Each rat trap needs two of these, 100,000 a year: one is the door, which swings up and outward by 83 degrees, and the other a fixed rear wall. Measured from the hinge, a 1.1 mm roof wire, the floor is 92 mm below and the tunnel is 100 mm wide outside. Lengthwise wires cross the hinge 19 and 31.75 mm each side of centre, with 1.3 mm welds, and end 0.7 mm beyond it. A 2.5 mm wire bail pivots 6.6 mm outside and 7 mm above the hinge; as a lever it puts 785 N·mm into the door. A spring with 0.9 mm end loops runs from a point 152 mm inside, level with the hinge; it pulls 28 N with the door up and must always pull it shut. The rear wall's lower corners are tied to the tunnel by 1.5 mm wire rings. Dust and damp are usual.

One progressive-die stamping in 0.8 mm galvanised DX51D serves both ends. It is 108 mm wide, so it overlaps the tunnel by about 4 mm a side, and stops 3.5 mm above the floor. An 8 mm lip stiffens the free bottom edge.

Two 6 mm tabs fold round the hinge wire with 0.4 mm of play. They run just inside the crossing wires at 31.75 mm, which locate the panel sideways. Two ears with 2.8 mm holes take the bail.

The spring hooks into a lug bent inward from a window, 45 mm down and 11 mm inside the hinge. With the door up, the line of pull still passes 13 mm below the hinge; from the panel's face it would be about 3 mm.

Between and beside the tab reliefs the neck has 64 mm of sheet in all, so the bail's moment gives 785 / 6.8 = 115 MPa on average. Apart from the folded tabs, inside bend radii equal the sheet thickness. The 3 mm corner holes take the rings and stay empty in the door.

CAD program (FreeCAD, mm):

```python
"""End panel."""

import math
import FreeCAD as App
import Part
from FreeCAD import Vector

PITCH = 12.7
MESH_D = 1.1
ROOF_WIRES = 8
FLASH_D = 1.3
ROOF_YS = [(i - (ROOF_WIRES - 1) / 2) * PITCH for i in range(ROOF_WIRES)]
PLAY, SIDE_PLAY = 0.4, 0.8  # of the tabs on the hinge wire
GUIDE_Y = ROOF_YS[-2] - FLASH_D / 2 - SIDE_PLAY  # the tabs run just inside this lengthwise wire
SHEET, BEND_R = 0.8, 0.8
BACK_X = 1.8  # the inner face swings clear of the lengthwise wires' ends
FACE_X = BACK_X + SHEET
PANEL_W, PANEL_DROP = 108, 88.5
ARCH_SIDE, ARCH_TOP = 13, 17.5
NECK_Y, NECK_Z, SHOULDER_Y, SHOULDER_Z, CORNER_R = 39.5, -10.5, 49, -18, 1
EAR_L, EAR_LOW, EAR_TAPER, EAR_R, EAR_HOLE = 9, -2, 2.5, 3, 2.8
PIVOT_X, PIVOT_Z = FACE_X + 4, 7
WINDOW_W, WINDOW_H, WINDOW_Z = 12, 17.5, -45
NOSE_L, NOSE_H = 11.5, 9.5  # where the lug's tip is cut from
LUG_ROOT, LUG_TIP, LUG_R = 14, 5, 2  # the spring's lug is bent inward out of the window, and keeps the pull well off dead centre
LUG_X, HOOK_X, HOOK_HOLE = -13.8, -11, 2.5  # its tip and its hole
LUG_Y = WINDOW_W / 2 - BEND_R - SHEET / 2
LIP_L = 8
TAB_W = 6
TAB_RELIEF = SHEET  # round the tab, in the window that it is cut from
TAB_Y = GUIDE_Y - TAB_W / 2
CURL_R, CURL_ANGLE = (MESH_D + PLAY + SHEET) / 2, 270  # at mid-sheet
TAB_ROOT_R = BEND_R + SHEET / 2
TAB_ROOT_Z = CURL_R - TAB_ROOT_R
TAB_TAIL = math.radians(CURL_ANGLE - 90) * CURL_R  # what is folded round the hinge wire at assembly
RING_Z = -83
RING_HOLE, RING_HOLE_Y = 3, 47.2  # empty in the door

X, Y, Z = Vector(1, 0, 0), Vector(0, 1, 0), Vector(0, 0, 1)


def polygon_face(points):
    return Part.Face(Part.makePolygon(points + points[:1]))


def fillet_edges(solid, axis, radius, where=lambda centre: True):
    """Round the straight edges along an axis, where their centres pass the test."""
    edges = [
        e
        for e in solid.Edges
        if isinstance(e.Curve, Part.Line) and abs(e.Curve.Direction.dot(axis)) > 0.999 and where(e.CenterOfMass)
    ]
    return solid.makeFillet(radius, edges)


def tab_path(shut=True):
    """A hinge tab turns inward and folds once round the hinge wire. Until it is shut, its end hangs straight."""
    root_x, root_mid = BACK_X - BEND_R, TAB_ROOT_R * math.sqrt(0.5)
    angle = CURL_ANGLE if shut else 90
    mid, end = math.radians(90 + angle / 2), math.radians(90 + angle)
    root_end, curl_start = Vector(root_x, 0, CURL_R), Vector(0, 0, CURL_R)
    curl_end = Vector(CURL_R * math.cos(end), 0, CURL_R * math.sin(end))
    path = [
        Part.Arc(
            Vector(BACK_X + SHEET / 2, 0, TAB_ROOT_Z),
            Vector(root_x + root_mid, 0, TAB_ROOT_Z + root_mid),
            root_end,
        ),
        Part.LineSegment(root_end, curl_start),
        Part.Arc(curl_start, Vector(CURL_R * math.cos(mid), 0, CURL_R * math.sin(mid)), curl_end),
    ]
    if not shut:
        path.append(Part.LineSegment(curl_end, Vector(-CURL_R, 0, -TAB_TAIL)))
    return Part.Wire([curve.toShape() for curve in path])


shut = True

lip_root, bend_x, ear_tip = -PANEL_DROP + SHEET + BEND_R, FACE_X + BEND_R, FACE_X + EAR_L
side = [(NECK_Y, ARCH_SIDE), (NECK_Y, NECK_Z), (SHOULDER_Y, NECK_Z), (PANEL_W / 2, SHOULDER_Z), (PANEL_W / 2, lip_root)]
lug_root, tab = BACK_X - BEND_R, tab_path(shut)
relief_h = tab.Length + TAB_RELIEF

window = Part.makeBox(SHEET, WINDOW_W, WINDOW_H, Vector(BACK_X, -WINDOW_W / 2, WINDOW_Z - WINDOW_H / 2))
window = fillet_edges(window, X, CORNER_R)
nose = Part.makeBox(SHEET, NOSE_L, NOSE_H, Vector(BACK_X, -NOSE_L, WINDOW_Z - NOSE_H / 2))
nose = fillet_edges(nose, X, LUG_R)

outline = [Vector(BACK_X, y, z) for y, z in side + [(-y, z) for y, z in side[::-1]]]
arch = Part.Arc(outline[-1], Vector(BACK_X, 0, ARCH_TOP), outline[0]).toShape()
panel = Part.Face(Part.Wire(Part.makePolygon(outline).Edges + [arch])).extrude(X * SHEET)
panel = fillet_edges(panel, X, CORNER_R, lambda c: SHOULDER_Z - 1 < c.z < NECK_Z + 1)
panel = panel.cut(window).cut(nose)
for y in (-RING_HOLE_Y, RING_HOLE_Y):
    panel = panel.cut(Part.makeCylinder(RING_HOLE / 2, SHEET, Vector(BACK_X, y, RING_Z), X))
relief_w = TAB_W + 2 * TAB_RELIEF
for y in (-TAB_Y, TAB_Y):
    panel = panel.cut(Part.makeBox(SHEET, relief_w, relief_h, Vector(BACK_X, y - relief_w / 2, TAB_ROOT_Z)))

# lip
lip_bend = polygon_face([
    Vector(BACK_X, -PANEL_W / 2, lip_root),
    Vector(FACE_X, -PANEL_W / 2, lip_root),
    Vector(FACE_X, PANEL_W / 2, lip_root),
    Vector(BACK_X, PANEL_W / 2, lip_root),
]).revolve(Vector(bend_x, 0, lip_root), -Y, 90)
lip = Part.makeBox(LIP_L - BEND_R, PANEL_W, SHEET, Vector(bend_x, -PANEL_W / 2, -PANEL_DROP))
lip = fillet_edges(lip, Z, CORNER_R, lambda c: c.x > bend_x + LIP_L / 2)

# lug
lug_bend = polygon_face([
    Vector(BACK_X, WINDOW_W / 2, WINDOW_Z - LUG_ROOT / 2),
    Vector(FACE_X, WINDOW_W / 2, WINDOW_Z - LUG_ROOT / 2),
    Vector(FACE_X, WINDOW_W / 2, WINDOW_Z + LUG_ROOT / 2),
    Vector(BACK_X, WINDOW_W / 2, WINDOW_Z + LUG_ROOT / 2),
]).revolve(Vector(lug_root, WINDOW_W / 2, WINDOW_Z), -Z, 90)
lug_face_y = LUG_Y + SHEET / 2
lug = polygon_face([
    Vector(lug_root, lug_face_y, WINDOW_Z + LUG_ROOT / 2),
    Vector(LUG_X, lug_face_y, WINDOW_Z + LUG_TIP / 2),
    Vector(LUG_X, lug_face_y, WINDOW_Z - LUG_TIP / 2),
    Vector(lug_root, lug_face_y, WINDOW_Z - LUG_ROOT / 2),
]).extrude(Y * -SHEET)
lug = fillet_edges(lug, Y, LUG_R, lambda c: c.x < HOOK_X)
lug = lug.cut(Part.makeCylinder(HOOK_HOLE / 2, SHEET, Vector(HOOK_X, lug_face_y, WINDOW_Z), -Y))

ear_bend = polygon_face([
    Vector(BACK_X, -NECK_Y, EAR_LOW),
    Vector(FACE_X, -NECK_Y, EAR_LOW),
    Vector(FACE_X, -NECK_Y, ARCH_SIDE),
    Vector(BACK_X, -NECK_Y, ARCH_SIDE),
]).revolve(Vector(bend_x, -NECK_Y, 0), Z, 90)
ear_y = -NECK_Y - BEND_R
ear = polygon_face([
    Vector(bend_x, ear_y, EAR_LOW),
    Vector(ear_tip, ear_y, EAR_LOW + EAR_TAPER),
    Vector(ear_tip, ear_y, ARCH_SIDE - EAR_TAPER),
    Vector(bend_x, ear_y, ARCH_SIDE),
]).extrude(Y * -SHEET)
ear = fillet_edges(ear, Y, EAR_R, lambda c: c.x > PIVOT_X)
ear = ear.cut(Part.makeCylinder(EAR_HOLE / 2, SHEET, Vector(PIVOT_X, ear_y, PIVOT_Z), -Y))
ears = [ear_bend, ear] + [shape.mirror(Vector(0, 0, 0), Y) for shape in (ear_bend, ear)]

tab_section = Part.makePolygon([
    Vector(BACK_X, -TAB_W / 2, TAB_ROOT_Z),
    Vector(FACE_X, -TAB_W / 2, TAB_ROOT_Z),
    Vector(FACE_X, TAB_W / 2, TAB_ROOT_Z),
    Vector(BACK_X, TAB_W / 2, TAB_ROOT_Z),
    Vector(BACK_X, -TAB_W / 2, TAB_ROOT_Z),
])
hinge_tab = tab.makePipeShell([tab_section], True, False)
hinge_tabs = [hinge_tab.translated(Vector(0, y, 0)) for y in (-TAB_Y, TAB_Y)]

result = panel.multiFuse([lip_bend, lip, lug_bend, lug] + ears + hinge_tabs).removeSplitter()
Part.show(result)
```
